Needed: the gear on a motor's shaft that drives the first planetary stage of a small gearhead. Measure from the shoulder where the shaft's flat begins, toward the shaft's end.

- Shaft: 2.988 mm in diameter, with a flat 0.3 mm deep from 0 to its end at 4.0 mm.
- Three acetal planets of 21 teeth, module 0.3, 20 degrees, on a 13.5 mm circle, from 0.8 to 4.4 mm.
- They roll in a fixed ring of 66 teeth. The stage must reduce by 3.75:1.
- A fixed plate with an 8.8 mm hole surrounds the gear from 0.1 to 0.6 mm. A carrier turns from 4.6 mm on.
- 46 mN m at most, at 4,000 rpm, both ways, greased.
- It must pass through the plate's hole when the motor is fitted.

The ring leaves 66 - 2 x 21 = 24 teeth for the sun, and 1 + 66/24 is the 3.75 asked for. The tip diameter is then 7.8 mm, which passes the plate's hole with 0.5 mm all round.

The gear is 4 mm wide, as long as the flat, and shares 3.2 mm of face with the planets. Each mesh carries 46 / (3 x 3.6) = 4.3 N. Against acetal, tempered 42CrMo4 is hard enough, so I skip case-hardening and the grinding that would follow it.

The blank is turned, the D-shaped bore broached, and the teeth hobbed on that bore so that they run true to it. The bore is 3.008 mm, which leaves 0.02 mm for retaining compound. The bond alone would see only about 0.8 MPa; the flat stops the gear from turning if the bond ever fails, and its shoulder sets the gear's place. Each tooth is thinned by 0.02 mm for backlash.

The part in CadQuery (millimetres):

```python
"""Motor pinion."""

import math
import cadquery as cq

BEARING_SLIDE = 0.012
BOND = 0.02
MODULE, PRESSURE_ANGLE = 0.3, 20
SUN_TEETH = 24
STEEL_BACKLASH = 0.02
PINION_W = 4
PINION_FLAT_DEPTH = 0.3
MOTOR_BEARING = (3, 7, 3)  # 683, shielded
MOTOR_SHAFT_D = MOTOR_BEARING[0] - BEARING_SLIDE
PINION_BORE = MOTOR_SHAFT_D + BOND


def polar(radius, angle):
    return radius * math.cos(math.radians(angle)), radius * math.sin(math.radians(angle))


def tip_d(teeth):
    return MODULE * (teeth + 2)


def involute_outline(teeth, inner_d, outer_d, thinning):
    """Involute teeth on radial feet, between two circles; the first stands on +x."""
    pitch_r, alpha = MODULE * teeth / 2, math.radians(PRESSURE_ANGLE)
    base_r = pitch_r * math.cos(alpha)
    half_at_base = (math.pi * MODULE / 2 - thinning) / (2 * pitch_r) + math.tan(alpha) - alpha
    last = math.sqrt((outer_d / 2 / base_r) ** 2 - 1)
    rolls = [last * math.sqrt(k / 4) for k in range(5)]
    flank = [(base_r * math.hypot(1, t), math.degrees(half_at_base - t + math.atan(t))) for t in rolls]
    foot, step = flank[0][1], 360 / teeth

    outline = cq.Workplane("XY").moveTo(*polar(inner_d / 2, -foot))
    for angle in (k * step for k in range(teeth)):
        rising = [polar(r, angle - half) for r, half in flank]
        falling = [polar(r, angle + half) for r, half in reversed(flank)]
        outline = (
            outline.lineTo(*rising[0])
            .spline(rising[1:], includeCurrent=True)
            .threePointArc(polar(outer_d / 2, angle), falling[0])
            .spline(falling[1:], includeCurrent=True)
            .lineTo(*polar(inner_d / 2, angle + foot))
            .threePointArc(
                polar(inner_d / 2, angle + step / 2),
                polar(inner_d / 2, angle + step - foot),
            )
        )
    return outline.close()


def gear_outline(teeth, backlash):
    return involute_outline(teeth, MODULE * (teeth - 2.5), tip_d(teeth), backlash)


def pinion_bore():
    """The shaft's flatted end, with room for the retaining compound."""
    radius = PINION_BORE / 2
    flat_x = radius - PINION_FLAT_DEPTH
    flat_y = math.sqrt(radius**2 - flat_x**2)
    return (
        cq.Workplane("XY")
        .moveTo(flat_x, flat_y)
        .threePointArc((-radius, 0), (flat_x, -flat_y))
        .close()
    )


pinion = (
    gear_outline(SUN_TEETH, STEEL_BACKLASH)
    .extrude(PINION_W)
    .cut(pinion_bore().extrude(PINION_W))
)

result = pinion
```
